- Hood for the electronics of a vacuum-gauge unit in a 19-inch rack; 40 a year.
- It closes the top and both sides of a tray 407 wide and 240 deep. The tray has its own rear wall, 72.5 high; the unit's front panel closes the front.
- Heights from the tray's underside: M3 nuts in the tray's sides at 13, 40 from the front and rear edges.
- Two small angles tie the front panel to the hood, each by an M3 screw at height 54, 20 behind the front edge. The hood must hold the thread.
- About 7 W of heat, no fan.
- Room in the rack: 446 wide, 90 high.
- Comes off for service with one screwdriver, and is seen when the unit is drawn out.

As the tray brings the rear wall and the panel the front, the hood needs only a top and two sides: one blank and two folds. In 1.5 DC01 it is 410 wide outside, so it fits over the 407 tray, and its top rests on the rear wall, which makes the unit 74 high. The sides are 71 deep and stop 3 above the tray's underside, so they don't scrape when the unit is set down.

Four 3.4 holes meet the tray's nuts. At the front, a 4.2 hole in each side takes a press-in M3 nut for the panel's angle, since 1.5 sheet is too thin to tap well.

Each side has four slots, 60 x 4, which let the 7 W out without a fan. Black powder coat covers the cut edges.

CAD program (FreeCAD, mm):

```python
"""Gauge cover, drawn upside down: its top's outer face lies on z = 0, its sides point to +z and its front to +y.
The tray's underside, from which the brief measures heights, lies at z = 74."""

import math

import FreeCAD as App
import Part
from FreeCAD import Vector

X, Y, Z = Vector(1, 0, 0), Vector(0, 1, 0), Vector(0, 0, 1)
BOTH = (-1, 1)
SLOT_Z = 195
SLOT_PITCH = 50
FASCIA_Y = 1
FASCIA_T = 3
CASE_Y = FASCIA_Y + FASCIA_T
FASCIAS = {"blank": (160.5, 43), "power": (204, 194.5), "drive": (399, 176.5), "gauge": (576, 87.5), "operator": (664, 195.5)}  # lower edge, height
SHEET = 1.5
SHELF_BOLT = 14
CLINCH_HOLE = 4.2
SHELF_ZS = [SLOT_Z + k * SLOT_PITCH + SHELF_BOLT for k in (0, 4, 10)]
CASE_W = 410
CASE_SCREW_Z = 13
CASES = {"power": (SHELF_ZS[0], 165, 480), "drive": (SHELF_ZS[1], 160, 300), "gauge": (582, 74, 240)}  # floor, height, depth
HANDLE_PITCH = 96
HANDLE_V = {"power": 101, "drive": 86}
EAR_SCREW = 20
EAR_VS = {**{unit: v + HANDLE_PITCH / 2 for unit, v in HANDLE_V.items()}, "gauge": 60}  # height of the angles' screws above each panel's lower edge
COVER_EARTHS = {"power": (-150, 330), "drive": (-40, 130)}  # earth studs in the other units' hoods: from the middle, and from the rack's front


def drill(shape, points, way, d, depth):
    return shape.cut([Part.makeCylinder(d / 2, depth, Vector(*p), way) for p in points])


def block(xs, ys, zs):
    return Part.makeBox(xs[1] - xs[0], ys[1] - ys[0], zs[1] - zs[0], Vector(xs[0], ys[0], zs[0]))


def pan(wide, deep, t, lips):
    """Sheet on z = 0 with lips bent up at -y, +x, +y and -x (0: none); the inside radius is one thickness."""
    front, right, rear, left = (2 * t * bool(h) for h in lips)
    xs, ys = (left - wide / 2, wide / 2 - right), (front - deep / 2, deep / 2 - rear)
    roots = [(sum(xs) / 2, ys[0], 0), (xs[1], sum(ys) / 2, 0), (sum(xs) / 2, ys[1], 0), (xs[0], sum(ys) / 2, 0)]
    piece = block(xs, ys, (0, t))
    c = math.sqrt(0.5)
    for h, root, out, run in zip(lips, roots, (-Y, X, Y, -X), (xs, ys, xs, ys)):
        if h:
            along = out.cross(Z)
            length = run[1] - run[0]
            start = Vector(*root) - along * (length / 2)

            def pt(u, v):
                return start + out * u + Z * v

            edges = [
                Part.Arc(pt(0, 0), pt(2 * t * c, 2 * t * (1 - c)), pt(2 * t, 2 * t)).toShape(),
                Part.makeLine(pt(2 * t, 2 * t), pt(2 * t, h)),
                Part.makeLine(pt(2 * t, h), pt(t, h)),
                Part.makeLine(pt(t, h), pt(t, 2 * t)),
                Part.Arc(pt(t, 2 * t), pt(t * c, t * (2 - c)), pt(0, t)).toShape(),
                Part.makeLine(pt(0, t), pt(0, 0)),
            ]
            piece = piece.fuse(Part.Face(Part.Wire(edges)).extrude(along * length))
    return piece.removeSplitter()


def slot(y, z, long, wide):
    """Slot along y, cut through both sides of the case."""
    r = wide / 2
    a = long / 2 - r
    x = -CASE_W
    edges = [
        Part.makeLine(Vector(x, y - a, z - r), Vector(x, y + a, z - r)),
        Part.Arc(Vector(x, y + a, z - r), Vector(x, y + a + r, z), Vector(x, y + a, z + r)).toShape(),
        Part.makeLine(Vector(x, y + a, z + r), Vector(x, y - a, z + r)),
        Part.Arc(Vector(x, y - a, z + r), Vector(x, y - a - r, z), Vector(x, y - a, z - r)).toShape(),
    ]
    return Part.Face(Part.Wire(edges)).extrude(X * (2 * CASE_W))


unit = "gauge"

floor, high, deep = CASES[unit]
piece = pan(CASE_W, deep, SHEET, (0, high - 3, 0, high - 3))
piece = drill(piece, [(-CASE_W / 2, s * (deep / 2 - 40), high - CASE_SCREW_Z) for s in BOTH], X, 3.4, CASE_W)
piece = drill(piece, [(-CASE_W / 2, deep / 2 - EAR_SCREW, floor + high - FASCIAS[unit][0] - EAR_VS[unit])], X, CLINCH_HOLE, CASE_W)
if unit in COVER_EARTHS:
    piece = drill(piece, [(COVER_EARTHS[unit][0], CASE_Y + deep / 2 - COVER_EARTHS[unit][1], 0)], Z, 5, SHEET)
columns, rows = deep // 100, high // 35
piece = piece.cut([
    slot(70 * (i - (columns - 1) / 2), 0.4 * high + 12 * (j - (rows - 1) / 2), 60, 4)
    for i in range(columns)
    for j in range(rows)
])

result = piece
Part.show(result)
```
